- Part of a scissor link that makes a helicopter's swashplate turn with its mast while it slides 25 mm and tilts.
- Datum: mast axis at mid-height of the hub's foot; x outward, y sideways. Both pivots lie along y.
- Hub foot: 40 mm across, 12 mm high, with a flat at y 17.5. A shoulder screw, 4 mm across and 6 mm long under its head, stands on that flat at x 0.
- Its bearing is a wrapped bush, 4 × 5.5 × 4 mm, to be pressed into this part.
- Lower link: 5.8 mm thick, centred on y 0, at x 35. The M3 thread of its pivot screw starts at y 3 and is 6 mm long.
- Load: under 10 N outward from the link at 1,150 rpm, plus light bearing drag. The pivots swing 19 times a second.
- Outdoors, no lubrication.
- 120 a year.

The two pivots lie in different planes: one beside the hub's flat, the other close to the centre plane. The arm is therefore cranked in plan, and it is milled from 7075 at a constant height of 9 mm.

At the hub it is 5.8 mm thick, from y 17.6 to 23.4. That leaves 0.1 mm each side under the 6 mm shoulder, so it swings freely without rattling. The bush is pressed into the middle of a reamed 5.5 mm hole and runs dry.

The crank passes the round foot with more than 2 mm to spare when the arm is level. At x 35 the arm is 7 mm thick, from y 3 to 10, which gives the link's M3 screw its full 6 mm of thread.

The forces are small, so stiffness and good seats for the pivots set the section. Anodising protects the faces that rub.

CAD program (CadQuery, mm):

```python
"""Follower arm."""

import cadquery as cq

HUB_FLAT = 17.5
PIVOT_SEAT = 5.5
HORN_R = 35
ARM_H = 9


def make_follower_arm():
    near, far = HUB_FLAT + 0.1, HUB_FLAT + 5.9
    # corners (x, y, radius)
    corners = [
        (-5, near, 1),
        (15, near, 4.5),
        (26, 3, 3),
        (HORN_R + 5, 3, 1),
        (HORN_R + 5, 10, 1),
        (29, 10, 4.5),
        (18, far, 4),
        (-5, far, 1),
    ]
    part = (
        cq.Workplane("XY")
        .polyline([(x, y) for x, y, r in corners])
        .close()
        .extrude(ARM_H / 2, both=True)
    )
    for x, y, r in corners:
        part = part.edges(cq.selectors.NearestToPointSelector((x, y, 0))).fillet(r)

    holes = (
        cq.Workplane("XZ")
        .circle(PIVOT_SEAT / 2)
        .moveTo(HORN_R, 0)
        .circle(3 / 2)
        .extrude(-30)
    )
    return part.cut(holes)


result = make_follower_arm()
```
